- Side and back walls of a freezer chamber, 610 wide and 1,473 high; back wall at y 723.
- Datum, mm: x from the centre plane to the hinge side, y from the cabinet's front, z from the chamber floor.
- Floor and ceiling sheets close the ends watertight.
- Front edges enter 1.0 wide slots in plastic strips, y 24.8 to 32.8.
- Outside, 9.5 evaporator tube runs round both rear corners in passes 130 apart. Its centreline radius may not go below 19. Foam covers it.
- Four shelf standards: back wall x ±265, side walls y 90. Each has M4 screws at z 91, 721 and 1,351 and carries 300 N.
- Other M4 screws: left wall y 495, z 399.5 and 482.5; back wall x 181 and 209, z 186.
- Two ports, up to 30.4 across: back wall, x -200 and -50, z 1,351.
- -25 °C, frost, detergent, 70% ethanol.
- 3,000 a year.

The walls have to carry cold from tubes 130 mm apart to the whole chamber, so they are steel: 0.76 mm DC01, laser-cut, folded and powder-coated white. One sheet makes all three walls, which leaves no upright seam to catch frost or leak foam.

The rear corners are coves of 15 mm inside radius. The tube outside then bends at 15 + 0.76 + 4.76 = 20.5 mm, above its limit of 19. A 10 mm cove would ask for 15.5 mm.

The front edges lie 25 mm behind the cabinet's front, 0.2 mm short of the slots' ends.

M4 would find barely one turn of thread in this sheet, and foam closes the far side. All sixteen screws therefore get rivet nuts in 6.2 mm holes. A standard's 300 N over three screws gives 100 / (6.2 x 0.76) = 21 MPa on the edge of a hole. The port holes are 30.8 mm.

The part in OpenSCAD (millimetres):

```openscad
// Liner. Here z = 0 is at mid-height, 736.5 above the chamber floor.
// BOTTOM, TOP, PORT_Z, RAIL_Z, GUARD_Z and BOTTLE_Z are heights above the ground,
// which lies 114 below the chamber floor.

$fn = 96;

T_LINER = 0.76;
NUT_HOLE = 6.2;
BOTTOM = 63;
TOP = 1638;
MID = (BOTTOM + TOP) / 2;
IN_W = 610;
IN_D = 723;
IN_H = 1473;
LINER_FRONT = 25;
LINER_R = 15;
PORT_Z = 1465;
ACCESS_X = -200;
RELIEF_X = -50;
PORT_D = 30.4;
RAIL_L = 1280;
RAIL_Z = 835;
RAIL_X = 265;
RAIL_Y = 90;
GUARD_H = 65;
GUARD_Y = 495;
GUARD_Z = 555;
BOTTLE_X = 195;
BOTTLE_Z = 270;
eps = 0.1;

// Plan of the cabinet's inside, grown by t at the sides and the rear.
module plan(t, front) {
    hull() {
        for (side = [-1, 1])
            translate([side * (IN_W / 2 - LINER_R), IN_D - LINER_R])
                circle(LINER_R + t);
        translate([-IN_W / 2 - t, front])
            square([IN_W + 2 * t, 1]);
    }
}

// Sheet folded around the sides and the rear.
module sheet() {
    linear_extrude(IN_H, center = true)
        difference() {
            plan(T_LINER, LINER_FRONT);
            plan(0, LINER_FRONT - eps);
        }
}

module rear_hole(x, z, d, depth = 34) {
    translate([x, IN_D, z])
        rotate([90, 0, 0])
            cylinder(d = d, h = depth, center = true);
}

module side_hole(side, y, z, d, depth = 34) {
    translate([side * IN_W / 2, y, z])
        rotate([0, 90, 0])
            cylinder(d = d, h = depth, center = true);
}

// Where the rivet nuts sit in the sheet.
module liner_nuts() {
    // rails
    for (side = [-1, 1], z = [10 - RAIL_L / 2, 0, RAIL_L / 2 - 10]) {
        rear_hole(side * RAIL_X, RAIL_Z + z, NUT_HOLE);
        side_hole(side, RAIL_Y, RAIL_Z + z, NUT_HOLE);
    }
    // guard
    for (z = [-1, 1] * (GUARD_H / 2 + 9))
        side_hole(-1, GUARD_Y, GUARD_Z + z, NUT_HOLE);
    // bottle holder
    for (x = [-14, 14])
        rear_hole(BOTTLE_X + x, BOTTLE_Z + 30, NUT_HOLE);
}

module ports() {
    for (x = [ACCESS_X, RELIEF_X])
        rear_hole(x, PORT_Z, PORT_D + 0.4);
}

module liner() {
    difference() {
        sheet();
        translate([0, 0, -MID]) {
            liner_nuts();
            ports();
        }
    }
}

liner();
```
